Carries a powered hook on a wrist that tilts 30 degrees each way about two crossing axes, x and y. All sizes are from their crossing, z toward the hook.
- Hinges on two 5 mm pins along x, reaching from 16 to 20.5 mm out, in bushes 7 mm outside and 4 mm long.
- The fixed base below has a flat face at z = -15. Its two lugs, on y from 13 to 17.5 mm, have tips of radius 8.5 and end the side bend.
- Thumb buttons on y need everything over them at z = 15.5 or higher.
- On x, from 7 to 15 mm each side, lies a centring spring, 15 mm across. Its two crossed legs reach up to z = 14.5 and must pinch something 3 mm wide, beyond the wrist's own 3 mm peg between them, which reaches 10.7 mm from the axle.
- Hook: four M3 threads at (±16.3, ±13.3, 20); its covers reach 31 mm from the centre. Its circuit board takes two M2 screws, at (-8.5, -15.5) and (4.5, 15.5).
- Four wires pass at (4.5, -6).
- Load: 20.5 N m about either axis.
- 150 a year.

The outside is round, so it starts as a turned blank of 7075-T6, 62 mm across to close the hook's covers. Milling then sinks a dish to z = 15.5, which clears the buttons and leaves a floor of 4.5 mm, and frees two lugs for the pins.

At 30 degrees the lugs swing down toward the base. At 20.5 mm out a lug may hang only 5.5 mm below the axle before it touches z = -15. So the lug ends are bevelled, and the bevel is swept about the lugs' own axle, which makes it meet the base at 30 degrees whatever the side bend.

The base's lugs meet the floor at z = 16.1, about 11 mm from the axle, with some 1.9 kN. Two hollows, 0.6 mm deep, set that stop at 30 degrees. They begin 9.5 mm from the axle, where the lugs' sloping tops stand at z = 15.3 and pass 0.2 mm under the edge. At 10 mm the tops would stand at z = 15.59, and strike the hollows' edges at 29.7 degrees.

Each spring gets a seat with two slots, and the 3 mm tongue between them is what its legs pinch. The hook's screws are countersunk into the dish, and a 4 mm hole takes the wires' grommet.

The model, in build123d:

```python
"""Hook plate. The lugs' bevels lie about their own axle, so they meet the base at full flexion whatever the side bend."""

import math
from build123d import *

CROSS_Z, HOOK_Z, HOOK_X = 299, 319, -2
WRIST_TILT = 30
PITCH = {2: 0.4, 3: 0.5, 4: 0.7, 5: 0.8, 6: 1}
CLEARANCE = {2: 2.4, 3: 3.4, 4: 4.5}
SUNK_HEAD = {2: 4.48, 3: 6.72}         # ISO 10642
LEAD_IN = 0.3
BASE_Z = (-17.5, -15)
PLATE_Z = (13, 15.5, HOOK_Z - CROSS_Z)
PLATE_D = 62
BASE_LUG, PLATE_LUG, LUG_R, BASE_LUG_R = (13, 17.5), (16, 20.5), 8, 8.5
DISH_RELIEF = (15, 10, 14.5)           # length, width and place of the hollows in which the base's lugs stop the side bend
RELIEF_Z = round(BASE_LUG_R * math.cos(math.radians(WRIST_TILT)) + BASE_LUG[1] * math.sin(math.radians(WRIST_TILT)), 1)
CROSS_HALF = 7
EYE_AT = (4.5, -6)
BEVEL_RUN_OUT = 16
PEG_D = 3
SEAT_Z = 11.2
SEAT_SLOT = 5.2
HOOK_FEET = [(sx * 16.3, sy * 13.3) for sx in (1, -1) for sy in (1, -1)]
HOOK_BOARD_HOLES = [(-15.5, 6.5), (15.5, -6.5)]
CUT = Mode.SUBTRACT
X = Vector(1, 0, 0)
Z = Vector(0, 0, 1)
SIDES = (1, -1)


def outline(corners, plane=Plane.XY):
    """A sketch through corners (x, y) or (x, y, radius)."""
    area = sum(a[0] * b[1] - b[0] * a[1] for a, b in zip(corners, corners[1:] + corners[:1]))
    with BuildSketch() as sketch:
        Polygon(*[tuple(c[:2]) for c in corners[::1 if area > 0 else -1]], align=None)
        for x, y, radius in (c for c in corners if len(c) == 3):
            fillet(sketch.vertices().sort_by_distance((x, y, 0))[0], radius)
    return plane.location * sketch.sketch


def prism(corners, low, high, plane=Plane.XY, mode=Mode.ADD):
    extrude(outline(corners, plane.offset(low)), high - low, dir=plane.z_dir, mode=mode)


def block(xs, ys, zs, radius=0, plane=Plane.XY, mode=Mode.ADD):
    corners = [(xs[i], ys[j], radius)[:3 if radius else 2] for i, j in ((0, 0), (1, 0), (1, 1), (0, 1))]
    prism(corners, min(zs), max(zs), plane, mode)


def turned(profile, at=(0, 0, 0), mode=Mode.ADD):
    """Revolves (radius, z) corners about an upright axis."""
    revolve(Pos(at) * outline(profile, Plane.XZ), Axis(at, Z), mode=mode)


def rod(d, at, way, length, mode=Mode.ADD):
    add(Solid.make_cylinder(d / 2, length, Plane(origin=at, z_dir=way)), mode=mode)


def hole(d, at, way, depth, mouth=0):
    """A drilled hole; mouth is the diameter of its 90 degree countersink or lead-in."""
    rod(d, at, way, depth, CUT)
    if mouth:
        add(Solid.make_cone(mouth / 2, d / 2, (mouth - d) / 2, Plane(origin=at, z_dir=way)), mode=CUT)


def tapped(d, at, way, depth):
    """A blind thread, with its core hole three pitches deeper."""
    hole(d, at, way, depth)
    hole(d - PITCH[d], at, way, depth + 3 * PITCH[d])


def sunk(d, at, way, depth):
    hole(CLEARANCE[d], at, way, depth, SUNK_HEAD[d])


def tilt_radius(along_axle, face):
    """So far from an axle of the cross, a piece meets at full tilt a face that lies so far from the centre."""
    tilt = math.radians(WRIST_TILT)
    return (face - along_axle * math.sin(tilt)) / math.cos(tilt)


def tilt_bevel(profile, plane, axle):
    """Sweeps a profile round an axle through the wrist's tilt each way, and runs it out straight at both ends."""
    ends = [outline(profile, plane).face().rotate(axle, side * WRIST_TILT) for side in SIDES]
    with BuildPart() as bevel:
        revolve(ends[1], axle, 2 * WRIST_TILT)
        for side, end in zip(SIDES, ends):
            extrude(end, BEVEL_RUN_OUT, dir=axle.direction.cross(end.center()).normalized() * side)
    return bevel.part


def hook_plate_blank():
    rim, _, top = PLATE_Z
    r, tip = PLATE_D / 2, -LUG_R - 0.3
    with BuildPart() as blank:
        turned([(0, tip), (23, tip), (23, rim), (r - 1.2, rim, 1.5), (r - 1.2, RELIEF_Z), (r, RELIEF_Z, 0.8), (r, top, 1), (0, top)])
    return blank.part


(_, dish, top), (length, width, place) = PLATE_Z, DISH_RELIEF
inner, outer = [(x, -tilt_radius(x, -BASE_Z[1])) for x in (PLATE_LUG[0] - 1, PLATE_LUG[1] + 1)]
with BuildPart() as room:
    rod(54.6, (0, 0, dish), -Z, 30)
    for side in SIDES:
        prism([(-LUG_R, dish), (LUG_R, dish), (LUG_R, -LUG_R, LUG_R - 0.1), (-LUG_R, -LUG_R, LUG_R - 0.1)],
              *sorted(side * x for x in PLATE_LUG), Plane.YZ, CUT)
        block((side * (CROSS_HALF + 0.3), side * PLATE_LUG[0]), (-LUG_R, LUG_R), (SEAT_Z, dish), mode=CUT)   # spring seats, slotted for the legs
        for x, way in ((CROSS_HALF + 1 - SEAT_SLOT / 2, side), (PLATE_LUG[0] - SEAT_SLOT, -side)):
            block((side * x, side * (x + SEAT_SLOT)), (way * PEG_D / 2, way * 15), (SEAT_Z, dish), SEAT_SLOT / 2 - 0.02)
        block((-length / 2, length / 2), (side * place - width / 2, side * place + width / 2), (dish, RELIEF_Z), width / 2 - 0.1)
with BuildPart() as plate:
    add(hook_plate_blank())
    add(room.part, mode=CUT)
    for side in SIDES:
        add(tilt_bevel([(side * x, z) for x, z in (inner, outer, (outer[0], inner[1]))], Plane.XZ, Axis.X), mode=CUT)
        hole(7, (side * PLATE_LUG[1], 0, 0), -side * X, 5, 7 + 2 * LEAD_IN)
    hole(4, (*EYE_AT, dish), Z, 6)
    for at in HOOK_FEET:
        sunk(3, (*at, dish), Z, 6)
    for y, x in HOOK_BOARD_HOLES:
        tapped(2, (HOOK_X - x, y, top), -Z, top - dish)

result = plate.part
```
